Where a 60 mm square steel post meets a flat steel plate at right angles, the joint has to be stiffened on two opposite sides of the post against a sideways moment of up to 56 Nm from a robot arm. Taking the corner between post face and plate as datum, a weld bead runs along that corner, a dowel slot begins 40 mm out along the plate on one side of the post, a 50 mm service hole has its centre 50 mm out and 20 mm off the post's middle on the other, and the post is 200 mm long. The pedestal stands indoors and is painted as a whole; 800 pieces are needed a year.

Post and plate are steel and already welded, so this is a flat piece of 6 mm S235, laser cut and welded in.

It reaches 30 mm along the plate, which leaves 10 mm to the dowel slot. On the other side the foot's nearer corner lies √(20² + 17²) = 26.2 mm from the middle of the service hole, so only 1.2 mm of plate is left before the hole's edge. There the gusset's end stays unwelded, and the beads along its sides stop 5 mm short of it. With one on each side, the post's footing grows from 60 to 120 mm, and 56 Nm puts 56 / 0.12 = 467 N at each outer end. Along the post it is 50 mm high. Even with the force at the very tip, 467 N × 30 mm over a 45 × 6 mm section gives about 7 MPa, so stiffness matters here and strength doesn't.

The inner corner is cut off by 5 mm to pass the existing weld bead. The outer edge stands 14 mm high at the foot and then slopes to a 15 mm wide head, so neither end runs out to a thin point that the weld would burn away. The two outer corners are rounded by 3 mm.

The part in build123d (millimetres):

```python
"""Gusset."""

from build123d import *

GUSSET = (30, 50, 6, 15)  # foot, height, thickness, head


def outline(points, plane=Plane.XY):
    """A closed polygon; a third number rounds that corner."""
    with BuildSketch() as sketch:
        with BuildLine():
            Polyline([p[:2] for p in points], close=True)
        make_face()
        for x, y, radius in (p for p in points if len(p) == 3):
            fillet(sketch.vertices().sort_by_distance((x, y))[0], radius)
    face = sketch.face()
    return plane * (face if face.normal_at().Z > 0 else -face)


foot, height, thick, head = GUSSET
with BuildPart() as gusset:
    extrude(outline([(5, 0), (foot, 0), (foot, 14, 3), (head, height, 3), (0, height), (0, 5)]), thick)

result = gusset.part
```
